Background: a tracked machine's chain is tensioned with a grease gun through a hand hole in the outer side of each track beam. The hole needs a cover that keeps stones and mud out.

Requirements:
- The hand hole is a slot with round ends, 116 mm long and 64 mm high, in a flat vertical 12 mm plate.
- Two M10 threads go through the plate on the slot's long axis, 73 mm to each side of its centre.
- The track shoes reach 40 mm further out than the plate; nothing may stand beyond them.
- One cover for both sides of the machine.
- Opened with one spanner, often when caked with mud.
- 120 a year, two per machine.

The cover repeats the slot's shape at a larger size: 190 × 86 mm with round ends. It laps the plate by 11 mm above and below. At the ends it laps by 37 mm, because the bolts sit there.

The shape is symmetrical both ways, so the same piece fits left and right and cannot go on upside down.

It carries no load but the odd stone, so 5 mm S235, laser-cut and painted, will do. With a 6.4 mm bolt head it stands 11.4 mm off the beam, well inside the 40 mm that the shoes shelter.

Two 11 mm holes take M10 × 16 bolts, which leave 11 mm in the 12 mm plate and do not poke into the beam.

The part in FreeCAD (millimetres):

```python
"""Tensioner cover."""

import FreeCAD as App
import Part
from FreeCAD import Vector


def pair(wide, centre=(0, 0)):
    return [(centre[0] + i * wide / 2, centre[1]) for i in (-1, 1)]


CLEAR = {3: 3.4, 4: 4.5, 5: 5.5, 6: 6.6, 8: 9, 10: 11, 12: 13.5, 16: 17.5}
HAND_COVER = (190, 86)
HAND_COVER_T = 5
HAND_COVER_BOLTS = pair(146)


def slot(centre, long, wide):
    x, y = centre
    r = wide / 2
    s = (long - wide) / 2
    edges = [
        Part.LineSegment(Vector(x - s, y - r, 0), Vector(x + s, y - r, 0)).toShape(),
        Part.Arc(Vector(x + s, y - r, 0), Vector(x + s + r, y, 0), Vector(x + s, y + r, 0)).toShape(),
        Part.LineSegment(Vector(x + s, y + r, 0), Vector(x - s, y + r, 0)).toShape(),
        Part.Arc(Vector(x - s, y + r, 0), Vector(x - s - r, y, 0), Vector(x - s, y - r, 0)).toShape(),
    ]
    return Part.Face(Part.Wire(edges))


part = slot((0, 0), *HAND_COVER).extrude(Vector(0, 0, HAND_COVER_T))
for x, y in HAND_COVER_BOLTS:
    part = part.cut(Part.makeCylinder(CLEAR[10] / 2, HAND_COVER_T + 2, Vector(x, y, -1)))

result = part
Part.show(result)
```
